This flange carries a robot's forearm on the output of its roll reducer, under up to 520 N m of bending and 186 N m of torque. From the output face, Z toward the forearm, the reducer has a 97 mm rim and twelve M5 threads on a 72 mm circle, its 44 mm input spins 1 mm proud, and its fixed 115 mm body ends at Z -3, ringed by twelve fixed M5 heads on a 132 mm circle that reach Z -9; the forearm's 152 mm bore seats at Z 12, with six holes for M8 studs on 138 mm and a 6 mm pin at radius 66, midway between two of them, while its edge ends at Z -5.5. A fixed 170 mm housing rim lies at Z -13, and a loose stop ring there, its top at Z -12.4, has a dog, 6.4 mm wide and 21° long on a 77.5 mm radius, up to Z -8.5, which the flange must push after 160° of free turn each way from opposite the pin; a 20 mm guide tube is bonded in the centre. Yearly need: 200.

All the neighbours are round and share one axis, so I turn the flange from 6061-T6, which keeps the forearm's end light.

A 2 mm lip fits over the reducer's 97 mm rim, and a 151.86 mm pilot enters the forearm. The body is 12 mm thick between the two seats. Twelve M5 heads are sunk 6 mm, and six M8 threads take the forearm's studs. A 48 mm recess, 2 mm deep, leaves 1 mm over the spinning input. Further out, a 144 mm recess clears the reducer's fixed screw heads by 1 mm.

A thin outer disc of 168 mm runs between housing rim and forearm, 1 mm off the one and 0.5 mm off the other, and 0.4 mm over the stop ring. An arc groove in it, 7 mm wide, lets the dog pass freely. The land left between its ends, about 19° long and in line with the pin, meets the dog after 160° either way and pushes with 186 / 0.0775 = 2.4 kN.

The part in CadQuery (millimetres):

```python
"""Roll flange. Z runs toward the forearm, from 25 mm below the reducer's output face."""

import math
import cadquery as cq


def polar(radius, angle, centre=(0, 0)):
    return centre[0] + radius * math.cos(math.radians(angle)), centre[1] + radius * math.sin(math.radians(angle))


def circle_of(pcd, count, start=0, centre=(0, 0)):
    return [polar(pcd / 2, start + 360 * k / count, centre) for k in range(count)]


class Bow:
    """An arc with round ends: a slot, a dog or a cam."""

    def __init__(self, radius, width, first, last, centre=(0, 0)):
        self.radius = radius
        self.width = width
        self.first = first
        self.last = last
        self.centre = centre


LEAD_IN = 0.6
PITCH = {3: 0.5, 4: 0.7, 5: 0.8, 6: 1, 8: 1.25, 10: 1.5, 12: 1.75}
CLEARANCE = {3: 3.4, 4: 4.5, 5: 5.5, 6: 6.6, 8: 9, 10: 11, 12: 13.5}
AMPLE = 0.07
TIGHT = 0.02  # off the hole that an m6 dowel is pressed into
ROLL_OUTPUT = 25
ROLL_FACE = 37
ROLL_PILOT = 152
ROLL_UNIT_OUTPUT = 97
ROLL_OUTPUT_SCREWS = circle_of(72, 12)
COLLAR_STUDS = circle_of(138, 6, 30)
GUIDE_TUBE_OUTSIDE = 20
COLLAR_DOWEL = (66, 0)
TRAIL_RADIUS = 77.5
TRAIL_FREE = 160
DOG_SPAN = 8
GROOVE_ROOF = 17
ROLL_RIM = 12
DOG = Bow(TRAIL_RADIUS, 6.4, 180 - DOG_SPAN, 180 + DOG_SPAN)
GROOVE_END = DOG.first - TRAIL_FREE + 0.2
ROLL_GROOVE = Bow(TRAIL_RADIUS, DOG.width + 0.6, GROOVE_END, 360 - GROOVE_END)
COLLAR = 84


def bowed(bow, z0, z1):
    inner, outer = bow.radius - bow.width / 2, bow.radius + bow.width / 2
    middle = (bow.first + bow.last) / 2
    start, end = (polar(bow.radius, angle, bow.centre) for angle in (bow.first, bow.last))
    return (
        cq.Workplane("XY", origin=(0, 0, z0))
        .moveTo(*polar(outer, bow.first, bow.centre))
        .threePointArc(polar(outer, middle, bow.centre), polar(outer, bow.last, bow.centre))
        .threePointArc(polar(bow.width / 2, bow.last + 90, end), polar(inner, bow.last, bow.centre))
        .threePointArc(polar(inner, middle, bow.centre), polar(inner, bow.first, bow.centre))
        .threePointArc(polar(bow.width / 2, bow.first - 90, start), polar(outer, bow.first, bow.centre))
        .close()
        .extrude(z1 - z0)
    )


def broken(profile, size=LEAD_IN):
    """An anticlockwise lathe profile (r, z) with a chamfer on each square outside corner."""
    points = []
    for before, corner, after in zip(profile[-1:] + profile[:-1], profile, profile[1:] + profile[:1]):
        a, b = cq.Vector(corner) - cq.Vector(before), cq.Vector(after) - cq.Vector(corner)
        if corner[0] and a.cross(b).z > 0 and abs(a.dot(b)) < 1e-6:
            cut = min(size, 0.3 * a.Length, 0.3 * b.Length)
            points += [(p.x, p.y) for p in (cq.Vector(corner) - a.normalized() * cut, cq.Vector(corner) + b.normalized() * cut)]
        else:
            points.append(corner)
    return points


ROLL_FLANGE_PROFILE = [(GUIDE_TUBE_OUTSIDE / 2 + AMPLE, ROLL_OUTPUT + 2), (24, ROLL_OUTPUT + 2), (24, ROLL_OUTPUT), (ROLL_UNIT_OUTPUT / 2, ROLL_OUTPUT), (ROLL_UNIT_OUTPUT / 2, ROLL_OUTPUT - 2), (59, ROLL_OUTPUT - 2), (59, 17), (72, 17), (72, 13),
                       (COLLAR, 13), (COLLAR, 19), (ROLL_PILOT / 2 - AMPLE, 19), (ROLL_PILOT / 2 - AMPLE, ROLL_FACE), (GUIDE_TUBE_OUTSIDE / 2 + AMPLE, ROLL_FACE)]

flange = (
    cq.Workplane("XZ")
    .polyline(broken(ROLL_FLANGE_PROFILE))
    .close()
    .revolve(360, (0, 0, 0), (0, 1, 0))
    .cut(bowed(ROLL_GROOVE, ROLL_RIM, GROOVE_ROOF))
)

# output screws, collar studs (tapped, with the drill's run-on) and the reamed dowel hole
flange = (
    flange.copyWorkplane(cq.Workplane("XY", origin=(0, 0, ROLL_FACE)))
    .pushPoints(ROLL_OUTPUT_SCREWS)
    .cboreHole(CLEARANCE[5], 10, 6)
    .pushPoints(COLLAR_STUDS)
    .hole(8, 12)
    .pushPoints(COLLAR_STUDS)
    .hole(8 - PITCH[8], 12 + 3 * PITCH[8])
    .pushPoints([COLLAR_DOWEL])
    .hole(6 - TIGHT, 10)
    .pushPoints([COLLAR_DOWEL])
    .hole(6 - TIGHT - 0.2, 10 + 1)
)

result = flange
```
